- Lower level of a tracked robot: it holds the battery, circuit board and main switch, and ties the two sides together.
- Datum: on the upper face, midway between the eight posts, y rearward, z up.
- Eight posts stand on it, M3 from below, at x = ±64.5, y = ±33.5 and ±63.5. The side walls are 147 mm apart; the deck's underside is at z = 42.
- Two motors, 33 mm across, lie crosswise at the rear: axes at y = 114.5, z = 8, with a 35 mm gap between their inner ends.
- The battery is 30 wide, 76 long and 34 high, on a 2 mm lining. With its lined ends it fills y = 31.5 to 112.5, and it leaves rearward without tools. Two M3 posts at x = ±9, y = 29.15 stop it in front. A 20 mm strap at y = 65 holds it down.
- Board: four M3 at x = ±22, y = -25 and 21.
- Rocker switch, cut-out 19.2 x 12.9, bezel 15 high: it faces rearward above the right motor.
- 1,000 a year, dry indoor use.

The motors fill the rear at tray level, yet the battery has to reach between them and the switch has to look over them. One sheet with two folded tabs solves both. It is 2 mm aluminium 5052, laser cut, folded and anodised.

The main area is 140 x 197 mm and ends at y = 97; the motors' foremost line is at 98. A 28 mm wide tongue runs on through the 35 mm gap and turns up into a lip 7 mm high. The lining is 2 mm thick, so the battery lifts 5 mm to clear the lip, and the deck leaves it 6.

The switch panel is 30 mm wide and 41 mm high, cut free by a relief on each side. The switch's centre is at z = 32, which puts the bottom of its bezel level with the motor's top at 24.5.

Two slots beside the battery pass the strap. Four more slots lie near the front.

The model, in build123d:

```python
"""Tray. One tab stops the battery at the rear, the other carries the main switch.

The underside is on z = 0 here, so the brief's datum, the upper face, is at z = 2."""

from build123d import *

SHEET = 2
BEND_R = 2
M3_CLEAR = 3.4
SIDES = {"left": 1, "right": -1}
POST_AF = 4.7
DECK_L = 200
DECK_W = 140
POST_X = 64.5
POST_YS = (-63.5, -33.5, 33.5, 63.5)
POSTS = [(s * POST_X, y) for s in SIDES.values() for y in POST_YS]
TRAY_L = 197  # its front is flush with the deck's; the rear clears the motors
SWITCH_CUT = (19.2, 12.9)  # KCD1 rocker switch
BOARD_Y = -2
BOARD_BOLTS = [(x, y) for x in (-22, 22) for y in (-23, 23)]
BATTERY, BATTERY_Y, STRAP_Y, STRAP_W, STRAP_T = (30, 76, 34), 72, 65, 20, 1.2  # on edge, so that it slides out between the motors
PAD_W, PAD_T, BATTERY_PLAY = 28, 2, 0.5  # the rubber lining of the battery's cradle
CRADLE_L = BATTERY[1] + 2 * (BATTERY_PLAY + PAD_T)
LIP_H = 7
BATTERY_STOPS = [(s * 9, BATTERY_Y - CRADLE_L / 2 - POST_AF / 2) for s in SIDES.values()]  # two posts back the cradle's front end
SWITCH_X = -45
SWITCH_UP = 32
PANEL_W, PANEL_H, PANEL_Y = 30, 41, TRAY_L - DECK_L / 2
TRAY_TABS = {"panel": (SWITCH_X, PANEL_Y - SHEET - BEND_R, PANEL_W, PANEL_H), "lip": (0, BATTERY_Y + CRADLE_L / 2 - BEND_R, PAD_W, LIP_H)}


def tab_face(name):
    """The flat of a tab, from the end of its bend toward +y."""
    *_, width, height = TRAY_TABS[name]
    with BuildSketch(mode=Mode.PRIVATE) as face:
        Rectangle(width, height - BEND_R, align=(Align.CENTER, Align.MIN))
        fillet(face.vertices().group_by(Axis.Y)[-1], 1)
        if name == "panel":
            with Locations((0, SWITCH_UP - BEND_R)):
                Rectangle(*SWITCH_CUT, mode=Mode.SUBTRACT)
    return face.sketch


def tray_face():
    """The level part of the tray, up to the bends of its tabs."""
    with BuildSketch(mode=Mode.PRIVATE) as face:
        with Locations((0, (TRAY_L - DECK_L) / 2)):
            RectangleRounded(DECK_W, TRAY_L, 2)
        with Locations(TRAY_TABS["lip"][:2]):
            Rectangle(PAD_W, BATTERY[1] / 2, align=(Align.CENTER, Align.MAX))  # a tongue between the motors
        with Locations(TRAY_TABS["panel"][:2]):  # the panel is cut free, with a relief on both sides
            Rectangle(PANEL_W + 2 * SHEET, PANEL_H, align=(Align.CENTER, Align.MIN), mode=Mode.SUBTRACT)
            with GridLocations(PANEL_W + SHEET, 1, 2, 1):
                SlotOverall(2 * SHEET, SHEET, rotation=90, mode=Mode.SUBTRACT)
        with Locations((0, -66)):
            SlotOverall(30, 5, mode=Mode.SUBTRACT)
        with Locations((34, -54), (-34, -54)):
            SlotOverall(34, 4, mode=Mode.SUBTRACT)
        with Locations((0, -46)):
            SlotOverall(30, 4, mode=Mode.SUBTRACT)
        with Locations(*POSTS, *BATTERY_STOPS, *[(x, BOARD_Y + y) for x, y in BOARD_BOLTS]):
            Circle(M3_CLEAR / 2, mode=Mode.SUBTRACT)
        with Locations(*[(s * (BATTERY[0] + STRAP_T) / 2, STRAP_Y) for s in (1, -1)]):
            SlotOverall(STRAP_W + 4, 3, rotation=90, mode=Mode.SUBTRACT)  # for the battery strap
    return face.sketch


outside = SHEET + BEND_R
with BuildPart() as tray:
    extrude(tray_face(), SHEET)
    for name, (x, y, width, height) in TRAY_TABS.items():
        place = Pos(x, y)
        with BuildSketch(Plane(place * Plane.XZ.location)):
            Rectangle(width, SHEET, align=(Align.CENTER, Align.MIN))
        revolve(axis=(place * Pos(0, 0, outside)).x_axis, revolution_arc=90)
        extrude(place * Pos(0, outside, outside) * Rot(90, 0, 0) * tab_face(name), SHEET)

result = tray.part
```
